- This part closes a pool robot's carrying bar from below and fills the band between its deck and its nose shell.
- Datum: front axle centre; x sideways, y rearward, z up, in mm.
- Deck above: flat rim at z 137.5, 266 wide, y −67 to 334. Its screw bosses for this part are at (±98, −29), faces at z 140.
- Nose shell below: joint at z = 114 + 0.035y, about 258 wide, y −14 to 330.
- The deck's hand funnel passes through. At the rim it is about 160 wide, from y −40 to 4, and it narrows downward.
- The nose shell's screw cups, 12.6 across, pass at (±100, 19), (±117, 140), (±117, 240) and (±45, 313). Their screws draw the nose shell up to the deck, with this part in between.
- Filters and pumps need a clear opening 214 wide, y 28 to 294, and 76 round at (±83, 86).
- Four fingers haul the robot out by the bar with 175 N. It hangs nose up, so that is 150 N forward and 89 N up.
- The pumps draw their water from the room inside.
- Sun, chlorine; 20,000 a year.

Two outlines of different depth have to meet, and a hand has to fit where they differ most. In front, the surface slopes back 53 mm from the deck's rim to the nose shell, which makes room for the fingers.

I hollow the bar's underside further. The hollow's roof is at z 135 and 96 mm wide, and it widens to 140 mm at z 118.5. The roof is 2.5 mm thick and keeps the fingers out of the bar's open inside. Alone it would be too limp: its front edge lies on the deck, but its rear edge is free. If the fingers put all 89 N on it, half of that falls on the rear 12.5 mm, a strip 96 mm long, and would bend it by about 3 mm, at 28 MPa of the 45 or so that ASA bears. So a rib stands on the roof along its rear edge, about 1.6 mm thick at its root, 16 mm high and 1 mm clear of the funnel. It runs on past the roof and down to the skin, as far as x = ±90, because the hollow's sloping sides are no stiffer than the roof. There it ends between the deck's rim and the screw cups, where the part bears on the deck. Even with its ends free to turn, rib and roof bend by only about 1.1 mm, at 12 MPa.

A lift presses the part up against the deck, and the nose shell's eight screws clamp the rest of it between the two shells, so two screws of its own, at the bar, are enough to hold it on. They sit in sunk cups at (±98, −29).

Sun and chlorine point to ASA. All holes, the cups and the rib run vertically, so a mould of two halves forms it without slides. The gap round the funnel is only 0.15 mm, since the room inside is under suction.

The model, in CadQuery:

```python
"""Handle underside."""

import math
import cadquery as cq

WALL = 2.5
DEEP_DRAFT = 0.6
SEAM = 0.15  # between the shells round the pumps' suction room; where they touch, the thinner one gives
CLEAR = 3.9
WELL = 8.4  # bore that takes a screw's head and the driver
DECK_Z = 137.5
RIM_LAND = 1.2
RIM_LINE = [(0, -67), (45, -67), (88, -62), (118, -46), (131, -14), (133, 30), (133, 100), (133, 200), (133, 290), (132, 323), (113, 333), (60, 334), (0, 334)]
WAIST_LINE = [(0, -14), (35, -14), (72, -14), (103, -7), (121, 7), (127, 42), (128, 100), (128, 200), (129, 290), (128, 321), (111, 329), (60, 330), (0, 330)]
WAIST_Z, WAIST_RISE = 114, 0.035  # the joint of handle underside and nose shell rises toward the rear
GRIP_LINE = [(0, -39), (40, -39), (76, -38), (88, -32), (84, -18), (70, -3), (46, 9), (20, 10), (0, 10)]
GRIP_RINGS = [(178, 11, 88), (153, 9, 85), (132, -1.5, 79), (104, -28.5, 64)]
FINGER_ROOM, FINGER_Y = [(48, 135), (70, 118.5)], -33  # the bar's underside is hollowed, so that the fingers have 30 mm to close round it
ROOF_RIB, ROOF_RIB_Y = [(48, 153.5), (90, 137.5)], (-43.5, -41.6)  # stiffens the hollow's roof; it ends between the deck's rim and the screw cups
DECK_SCREWS, DECK_SEAT_Z = [(100, 19), (117, 140), (117, 240), (45, 313)], 132
HANDLE_SCREW, HANDLE_SEAT_Z = (98, -29), 140
HATCH = (107, 28, 294)  # half width, front and rear of the opening over the pumps and the filters
PUMP_X, PUMP_Y, OUTLET_D = 83, 86, 65


def tan(degrees):
    return math.tan(math.radians(degrees))


def both(points):
    """These points and their twins on the left."""
    return [(side * p[0], *p[1:]) for p in points for side in (1, -1)]


def inset(points, by):
    """A counter-clockwise polygon with every side moved inward."""
    moved = []
    for a, b, c in zip(points[-1:] + points[:-1], points, points[1:] + points[:1]):
        u = cq.Vector(b[0] - a[0], b[1] - a[1]).normalized()
        v = cq.Vector(c[0] - b[0], c[1] - b[1]).normalized()
        way = cq.Vector(-u.y - v.y, u.x + v.x) * (by / (1 + u.dot(v)))
        moved.append((b[0] + way.x, b[1] + way.y, *b[2:]))
    return moved


def pins(d, z0, z1, points):
    """Rounds of diameter d from z0 to z1."""
    return cq.Workplane("XY", origin=(0, 0, z0)).pushPoints(points).circle(d / 2).extrude(z1 - z0)


def whole(half):
    """The control polygon of a symmetric outline from its right half."""
    return half + [(-p[0], *p[1:]) for p in half[-2:0:-1]]


def level(half, z, by=0.0):
    """A right half moved inward, at height z (a number, or a rule of y)."""
    return [(p[0], p[1], z(p[1]) if callable(z) else z) for p in inset(whole(half), by)[: len(half)]]


def ring(half):
    """A smooth symmetric outline: the cubic spline of that control polygon, as a right and a left edge."""
    p = [cq.Vector(*q) for q in whole(half)]
    spots = [(p[k - 1] + p[k] * 4 + p[(k + 1) % len(p)]) / 6 for k in range(len(p))]
    ways = [(p[(k + 1) % len(p)] - p[k - 1]) / 2 for k in range(len(p))]
    n = len(half) - 1
    edges = [
        cq.Edge.makeSpline(
            [spots[k % len(p)] for k in range(a, a + n + 1)],
            tangents=[ways[a], ways[(a + n) % len(p)]],
            parameters=list(range(n + 1)),
            scale=False,
        )
        for a in (0, n)
    ]
    return cq.Wire.assembleEdges(edges)


def skin(*bands):
    """A solid through bands of wires, each band smooth, with a crease from band to band. The first and last wire are flat."""
    sides = [
        face
        for band in bands
        for face in cq.Solid.makeLoft(band, len(band) == 2).Faces()
        if face.geomType() != "PLANE"
    ]
    ends = [cq.Face.makeFromWires(wire) for wire in (bands[0][0], bands[-1][-1])]
    return cq.Workplane(obj=cq.Solid.makeSolid(cq.Shell.makeShell(sides + ends)))


def waist_z(y):
    return WAIST_Z + WAIST_RISE * y


def above_waist(lift=0.0):
    side_view = [(-120, waist_z(-120) + lift), (420, waist_z(420) + lift), (420, 260), (-120, 260)]
    return cq.Workplane("YZ", origin=(-220, 0, 0)).polyline(side_view).close().extrude(440)


def grip_body(wall=0.0):
    """The hand's room in the handle; with a wall, the funnel round it."""
    front, rear, wide = GRIP_LINE[0][1], GRIP_LINE[-1][1], max(x for x, y in GRIP_LINE)
    rings = []
    for z, back, half in GRIP_RINGS:
        lean = (GRIP_RINGS[0][0] - z) * tan(1.5)
        line = [(x * half / wide, front + lean + (y - front) * (back - front - lean) / (rear - front)) for x, y in GRIP_LINE]
        steep = 1 + 0.35 * (z < 140)
        rings.append(ring([(x, y + wall * (steep - 1) * (y > front + 4), z) for x, y, z in level(line, z, -wall)]))
    return skin(rings[:2], rings[1:])


def underside_body(wall=0.0):
    """The chamfer under the deck's rim, and the handle's underside; with a wall, the room in it."""
    top = level(RIM_LINE, DECK_Z - RIM_LAND, 0.3)
    foot = level(WAIST_LINE, waist_z)
    if wall:
        wide = [wall * math.hypot(1, math.dist(a[:2], b[:2]) / (a[2] - b[2])) * 0.96 for a, b in zip(top, foot)]
        top, foot = (
            [level(line, z, w + more)[k] for k, w in enumerate(wide)]
            for line, z, more in ((RIM_LINE, DECK_Z - RIM_LAND, 0.3), (WAIST_LINE, waist_z, 0))
        )
    land = ring(top)
    return skin([ring(level(top, DECK_Z, -0.03)), land], [land, ring(foot)])


def wells(z0, seat, wall=0.0):
    """The sunk seats for the handle's screws: their bores from z0 to under the seat, or with a wall the cups round them."""
    end = seat + wall - WALL
    r = (WELL + 1.7 * wall - 0.4) / 2
    cone = cq.Solid.makeCone(r + (end - z0) * tan(DEEP_DRAFT), r, end - z0, cq.Vector(*HANDLE_SCREW, z0))
    return cq.Workplane(obj=cone).mirror("YZ", union=True)


def hatch(z0, z1, more=0.0):
    """The opening through the flanges, over the pumps and the filters."""
    half, front, rear = HATCH
    return (
        cq.Workplane("XY", origin=(0, (front + rear) / 2, z0))
        .rect(2 * (half + more), rear - front + 2 * more)
        .extrude(z1 - z0)
        .edges("|Z")
        .fillet(12)
        .union(pins(OUTLET_D + 11 + 2 * more, z0, z1, both([(PUMP_X, PUMP_Y)])))
    )


def finger_room(wall=0.0):
    """The hollow under the handle's bar; with a wall, what lies behind it."""
    (x0, z0), (x1, z1) = FINGER_ROOM
    half = [(x0 + wall / 3, z0 + wall), (x1 + 0.6 * wall, z1 + 0.8 * wall), (x1 + 0.6 * wall, 90)]
    return cq.Workplane("XZ", origin=(0, FINGER_Y, 0)).polyline(round_box(half)).close().extrude(90 + FINGER_Y)


def round_box(half):
    """A closed polygon from its right corners."""
    return half + [(-x, y) for x, y in half[::-1]]


def roof_rib(outside):
    """The rib along the rear edge of the hollow's roof, trimmed to the roof and to the skin beside it."""
    (front, rear), end = ROOF_RIB_Y, ROOF_RIB[-1][0]
    drafted = (
        cq.Workplane("XY", origin=(0, (front + rear) / 2, 125))
        .rect(2 * (end + 3), rear - front)
        .extrude(DECK_Z + 20 - 125, taper=DEEP_DRAFT)
    )
    return (
        cq.Workplane("XZ", origin=(0, rear + 1, 0))
        .polyline(round_box(ROOF_RIB + [(end, 120)]))
        .close()
        .extrude(rear - front + 2)
        .intersect(drafted)
        .cut(outside)
        .cut(finger_room(1))
    )


# What lies outside the skin, below the deck
outside = (
    cq.Workplane("XY", origin=(0, -80, 100))
    .box(300, 440, DECK_Z - 1 - 100, centered=(True, False, False))
    .cut(underside_body(1))
)

room = underside_body(WALL).intersect(above_waist(WALL)).cut(finger_room(WALL))

underside = (
    underside_body()
    .cut(room)
    .cut(finger_room())
    .union(roof_rib(outside))
    .cut(hatch(100, 140, 0.4))
    .cut(pins(WELL + 5.2, 100, DECK_SEAT_Z, both(DECK_SCREWS)))
    .cut(grip_body(WALL + SEAM))
)

# Cups for the two screws under the handle
underside = (
    underside.union(wells(110, HANDLE_SEAT_Z, WALL).cut(outside))
    .cut(wells(110, HANDLE_SEAT_Z))
    .cut(pins(CLEAR, HANDLE_SEAT_Z - 4, HANDLE_SEAT_Z + 1, both([HANDLE_SCREW])))
)

result = underside
```
